Outer half of a prosthetic finger for a child; 80 a year. Datum: its hinge axis; distances run ahead to the fingertip and up to the finger's back.

- Turns 0 to 90° on a link whose tongue is 6 mm wide with a 5.5 mm radius. The link's body leaves 5.9 mm free round the axis.
- The hinge pin stays fixed in this part: 5 mm body, 12 mm long, with a squared head 6.2 mm wide and 1.2 mm thick, and a snap barb behind a 4.1 mm neck.
- At straight it stops against a 4 mm wide fin on the link, 6 mm ahead, 2.75 to 7.7 mm up.
- A 12.7 mm elastic, hooked on the link 2.5 mm behind the axis and 5.5 mm up, opens it.
- A 0.55 mm line passes 4.6 mm below the axis, pulls 45 N and must be knotted here.
- The fingertip ends 40 to 47 mm ahead, bears 25 N backward, and grips a 65 mm bottle.

The knot decides the underside. The line ends on a 3.6 mm bar, 13 mm ahead of the axis, in a recess 5 mm wide that leaves room to tie it. At 45 N the bar sees 45 × 5 / 4 / 4.6 = 12 MPa, along the layers.

- It is printed in PLA with its flat back on the bed and support under the curved end.
- The fork has a 6.6 mm slot and two 2.7 mm cheeks, 12 mm over all, which is the pin's length. One cheek has a keyed pocket for the head, the other a sunk ledge for the barb.
- The web at the slot's end is the stop. At 43 mm long, 25 × 43 / 5.2 = 207 N bears on 20 mm², or 10 MPa.
- The elastic lies in a groove in the back, round a hook whose lip keeps it on.
- From 12 mm ahead the back curves down, 15.5 mm by the end, so the 10 mm wide pad turns toward the bottle.

The part in CadQuery (millimetres):

```python
"""Long tip."""

from math import copysign, cos, radians, sin
import cadquery as cq

RUN = 0.4  # over all, between the pin's squared head and its pocket
PUSH = 0.2  # on the diameter, where a pin is pushed home
SIDE = 0.3  # between faces that pass each other
FAR = 80  # reach of a cut that goes right through
TONGUE_W = 6
TONGUE_R = 5.5
FIN_W = 4
FORK_W = TONGUE_W + 2 * SIDE
TIP_W, TIP_BACK = 12, 7.7
TIPS = {"Long tip": (43, 15.5), "Short tip": (37, 10.5), "Thumb tip": (42, 11)}  # length, fall of the back
TIP_ROOT = (12.6, 14, 8.2)  # width, height and top of the section at the fork
TIP_BEND, TIP_STEP = 12, 3  # the tip starts to curve this far from its pivot; spacing of its sections
PAD_W, PAD_H = 10, 9
TIP_CURVE, TIP_FULLNESS, DOME_ANGLES = 1.8, 3.4, (0, 28, 55, 80)
FORK_BROW = 55  # where the fork's round end runs up into the back
TIP_STOP = -6
TIP_BAND = (2.5, -15.5, TONGUE_R)  # rear hook, front hook and underside from the pivot
BAND_T, LIP, LIP_LAND, GROOVE_W = 1.2, 0.6, 0.4, 7.8
SHEAVE_R = 4.3
TIE_BAR, TIE_BAR_D, KNOT_ROOM = (-13, -2.6), 3.6, (13, 5, 1.5)  # room: length, width, roof
FINGER_PIN = (5, 4.1, 1.9, 6.2, 1.2, 1.2, 0.45)  # d, neck_d, flat (below the axis), head_w, head_l, nose, barb

# The pin's head is at -y, its nose toward +y, its round side to -x
TIP_PIN = cq.Plane(origin=(0, -TIP_W / 2, 0), xDir=(0, 1, 0), normal=(-1, 0, 0))
TIP_NECK = (TIP_W - TONGUE_W) / 2


def polar(radius, angle):
    return radius * cos(radians(angle)), radius * sin(radians(angle))


def eased(x, start, end):
    t = min(max((x - start) / (end - start), 0), 1)
    return t * t * (3 - 2 * t)


def squircle(angle, fullness):
    """A point of a unit outline: fullness 2 is a circle, 6 nearly a square."""
    x, y = polar(1, angle)
    size = (abs(x) ** fullness + abs(y) ** fullness) ** (-1 / fullness)
    return x * size, y * size


def oval(x, width, bottom, top, fullness=2.8):
    """A digit's section."""
    units = [squircle(22.5 * k - 90, fullness) for k in range(16)]
    points = [(width / 2 * u, (top + bottom + (top - bottom) * v) / 2) for u, v in units]
    return (
        cq.Workplane("YZ", origin=(x, 0, 0))
        .spline(points, periodic=True, parameters=list(range(len(points) + 1)), makeWire=True)
        .val()
    )


def band_hook(face, hook, level, root):
    """A fin from its stop face to a round end, whose lip leans out over the band."""
    way = copysign(1, hook - face)
    top = level + BAND_T

    def section(z, end):
        return (
            cq.Workplane("XY", origin=(0, 0, z))
            .moveTo(face, -FIN_W / 2)
            .lineTo(end, -FIN_W / 2)
            .threePointArc((end + way * FIN_W / 2, 0), (end, FIN_W / 2))
            .lineTo(face, FIN_W / 2)
            .close()
        )

    lip_end = hook + way * LIP
    lip = cq.Solid.makeLoft([section(top, hook).val(), section(top + LIP, lip_end).val()], True)
    return (
        section(root, hook)
        .extrude(top - root)
        .union(cq.Workplane(obj=lip))
        .union(section(top + LIP, lip_end).extrude(LIP_LAND))
    )


def band_groove(band):
    rear, front, level = band
    return (
        cq.Workplane("XY", origin=((rear + front) / 2, 0, level))
        .slot2D(rear - front + LIP + GROOVE_W, GROOVE_W)
        .extrude(GROOVE_W)
    )


def pin_seat(length, neck):
    """A finger pin's seat along x: keyed pocket for the head, push-fit bores for journal and neck, room for the barb."""
    d, neck_d, flat, head_w, head_l, nose, barb = FINGER_PIN
    r, neck_r = (d + PUSH) / 2, (neck_d + PUSH) / 2
    ledge, step, end = length - nose - PUSH / 2, length - neck + PUSH / 2, length + RUN
    pocket = cq.Workplane("XY", origin=(-head_l, 0, (d / 2 - flat) / 2)).box(
        2 * head_l, head_w + RUN, d / 2 + flat + RUN, centered=(False, True, True)
    )
    return (
        cq.Workplane("XY")
        .polyline([
            (0, 0), (end, 0), (end, r + PUSH), (ledge, r + PUSH), (ledge, neck_r),
            (step + barb, neck_r), (step, r), (head_l, r), (head_l, flat), (0, flat),
        ])
        .close()
        .revolve(360, (0, 0, 0), (1, 0, 0))
        .union(pocket)
    )


def fingertip(length, fall):
    dome = PAD_W / 2
    pad, back = length - dome, TONGUE_R + 1
    count = round((pad + back) / TIP_STEP)
    stations = [((pad + back) * k / count - back, 1) for k in range(count)]
    stations += [(pad + polar(dome, angle)[1], polar(1, angle)[0]) for angle in DOME_ANGLES]
    sections = []
    for out, size in stations:
        slim, curved = eased(out, TIP_STEP, pad), max(out - TIP_BEND, 0) / (length - TIP_BEND)
        width, height = (root + (end - root) * slim for root, end in zip(TIP_ROOT, (PAD_W, PAD_H)))
        middle = TIP_ROOT[2] - fall * curved ** TIP_CURVE - height / 2
        sections.append(oval(-out, size * width, middle - size * height / 2, middle + size * height / 2, TIP_FULLNESS - slim))
    tip = cq.Workplane(obj=cq.Solid.makeLoft(sections))

    # Flat back and flanks, round fork ends
    profile = (
        cq.Workplane("XZ")
        .moveTo(0, -TONGUE_R)
        .threePointArc((TONGUE_R, 0), polar(TONGUE_R, FORK_BROW))
        .lineTo(-1, TIP_BACK)
        .lineTo(-FAR, TIP_BACK)
        .lineTo(-FAR, -FAR)
        .lineTo(TIE_BAR[0], -TONGUE_R)
        .close()
        .extrude(TIP_W / 2, both=True)
    )
    fork = cq.Workplane("XY", origin=(TIP_STOP, 0, 0)).box(FAR, FORK_W, FAR, centered=(False, True, True))
    rear, front, level = TIP_BAND
    tip = (
        tip.intersect(profile)
        .cut(fork)
        .cut(band_groove(TIP_BAND))
        .union(band_hook(TIP_STOP, front, level, root=SHEAVE_R))
        .cut(cq.Workplane(obj=pin_seat(TIP_W, TIP_NECK).val().moved(cq.Location(TIP_PIN))))
    )

    # Recess and tie bar for the tendon's knot
    recess = (
        cq.Workplane("XY", origin=(TIP_STOP, 0, KNOT_ROOM[2]))
        .slot2D(2 * KNOT_ROOM[0], KNOT_ROOM[1])
        .extrude(-FAR)
    )
    tie_bar = cq.Workplane("XZ").moveTo(*TIE_BAR).circle(TIE_BAR_D / 2).extrude(FORK_W / 2, both=True)
    return tip.cut(recess).union(tie_bar)


result = fingertip(*TIPS["Long tip"])
```
